- Closes the top of the scanner slot in a robot's nose; scanner, router and USB hub are fixed to it.
- Datum: ground under the drive axle, x forward, y left, z up.
- Rests on the slot's back wall: x 307 to 309, top edge at z 238.
- Outer wall: inner face at x 423 and y ±238, corners of 98 mm inner radius.
- The outer wall has three slots, z 233.5 to 239.5, for joining from outside: x 307 to 321 on each side, y −109 to −87 on the nose.
- Scanner, 0.5 kg, hangs below: M5 screws from above at (374 ±12, ±25); lead rises at (348, 0).
- On top, M4 screws from above: router (327, −149), (363, −51); hub (324, 45), (352, 115).
- The underside is the scanner slot's ceiling; once built, it is reached only through the slot's mouth in the outer wall, z 146 to 214, and up to z 230 at the nose within y ±42, where the scanner goes in.

The slot is about 116 mm deep but its back wall is under 100 mm high. Folded from one sheet, the first long leg would get in the way of the second bend. So the roof is a separate piece of 2 mm DC01, laid on the back wall's edge.

Its outline follows the outer wall with 0.1 mm to spare. An edge that thin gives little to weld from outside, so three tabs are folded down to z 229. They stand behind the wall's slots and are welded through them, and the welds can be ground flush. Only the lowest 2.5 mm of each slot has the tab's flat behind it. Above z 236 the bend curves away, to a gap of about 2.2 mm at the slot's top, which the weld has to fill. The side slots start 3 mm behind their tabs, over the end of the back wall, so the weld there takes in both. Slits of 3 mm beside each tab keep the bends from tearing into the sheet.

The scanner's screws pass through 5.5 mm holes into its own threads. Router and hub need threads in the sheet, and 2 mm is too thin for M4, so their four holes take self-clinching nuts. The lead has a 16 mm hole for a bush.

The model, in CadQuery:

```python
"""Front roof. Welded on, by its edge and three folded tabs: the front slot is too deep to fold from one sheet."""

import math

import cadquery as cq

SIDES = (-1, 1)  # right, left
ENDS = (-1, 1)  # rear, front
CORNERS = [(end, side) for end in ENDS for side in SIDES]
SEAM = 0.1  # root gap of welds
CLEAR = {2.5: 2.9, 3: 3.4, 4: 4.5, 5: 5.5, 6: 6.6, 8: 9, 10: 11}  # ISO 273 clearance holes
LENGTH, WIDTH, CORNER = 850, 480, 100
NOSE, SIDE = LENGTH / 2, WIDTH / 2
SKIN = 2
BEND = 2
INSIDE = SIDE - SKIN - SEAM  # where welded-in pieces end
RELIEF_W = 3
SLOT_WALL = {-1: 355, 1: 309}
SLOT_ROOF = {-1: 234, 1: 238}
ROOF_TAB_Z, ROOF_TAB_SIDE, ROOF_TAB_NOSE = 229, (310, 322), (-112, -84)
CLINCH = {3: (4.2, 6.3, 1.5), 4: (5.4, 7.9, 2), 5: (6.4, 8.7, 2)}  # self-clinching nuts: hole, body, height
FRONT_SCANNER_X, FRONT_SCANNER_HOLES = 374, (24, 50)
FRONT_SCANNER_PLUG = (FRONT_SCANNER_X - 26, 0)
SCANNER_HOLE = 16
ROUTER_AT = (345, -100)
ROUTER_EARS = [(e * 18, e * 49) for e in ENDS]
USB_HUB_AT = (338, 80)
USB_HUB_EARS = [(e * 14, e * 35) for e in ENDS]
ROOF_NUTS = [(x + u, y + v) for (x, y), ears in ((ROUTER_AT, ROUTER_EARS), (USB_HUB_AT, USB_HUB_EARS)) for u, v in ears]


def moved(points, *origins):
    """A hole pattern repeated at each origin."""
    return [(u + x, v + y) for x, y in origins for u, v in points]


def grid(width, height):
    return [(u * width / 2, v * height / 2) for u, v in CORNERS]


FRONT_SCANNER_SCREWS = moved(grid(*FRONT_SCANNER_HOLES), (FRONT_SCANNER_X, 0))

top, root = SLOT_ROOF[1] + SKIN, SKIN + BEND + 2
nose = NOSE - SKIN - SEAM


def tab(workplane, out):
    """Section of a folded tab with its outer face at out, bent at the inner radius."""
    bend = SKIN + BEND
    return (
        workplane.moveTo(out, ROOF_TAB_Z)
        .lineTo(out, top - bend)
        .tangentArcPoint((out - bend, top), relative=False)
        .lineTo(out - root, top)
        .lineTo(out - root, top - SKIN)
        .lineTo(out - bend, top - SKIN)
        .tangentArcPoint((out - SKIN, top - bend), relative=False)
        .lineTo(out - SKIN, ROOF_TAB_Z)
        .close()
    )


rear = SLOT_WALL[1] - SKIN
corner_x, corner_y = NOSE - CORNER, SIDE - CORNER
radius = CORNER - SKIN - SEAM
mid = radius * math.sqrt(0.5)

roof = (
    cq.Workplane("XY", origin=(0, 0, SLOT_ROOF[1]))
    # room for the tabs and their reliefs
    .moveTo(rear, root - INSIDE)
    .lineTo(corner_x, root - INSIDE)
    .lineTo(corner_x, -INSIDE)
    .threePointArc((corner_x + mid, -corner_y - mid), (nose, -corner_y))
    .lineTo(nose, ROOF_TAB_NOSE[0] - RELIEF_W)
    .lineTo(nose - root, ROOF_TAB_NOSE[0] - RELIEF_W)
    .lineTo(nose - root, ROOF_TAB_NOSE[1] + RELIEF_W)
    .lineTo(nose, ROOF_TAB_NOSE[1] + RELIEF_W)
    .lineTo(nose, corner_y)
    .threePointArc((corner_x + mid, corner_y + mid), (corner_x, INSIDE))
    .lineTo(corner_x, INSIDE - root)
    .lineTo(rear, INSIDE - root)
    .close()
    .extrude(SKIN)
)

holes = cq.Workplane("XY", origin=(0, 0, SLOT_ROOF[1]))
for points, diameter in (
    (FRONT_SCANNER_SCREWS, CLEAR[5]),
    ([FRONT_SCANNER_PLUG], SCANNER_HOLE),
    (ROOF_NUTS, CLINCH[4][0]),
):
    roof = roof.cut(holes.pushPoints(points).circle(diameter / 2).extrude(SKIN))

side_tab = tab(cq.Workplane("YZ", origin=(ROOF_TAB_SIDE[0], 0, 0)), INSIDE).extrude(ROOF_TAB_SIDE[1] - ROOF_TAB_SIDE[0])
nose_tab = tab(cq.Workplane("XZ", origin=(0, ROOF_TAB_NOSE[1], 0)), nose).extrude(ROOF_TAB_NOSE[1] - ROOF_TAB_NOSE[0])

result = roof.union(side_tab).union(side_tab.mirror("XZ")).union(nose_tab)
```
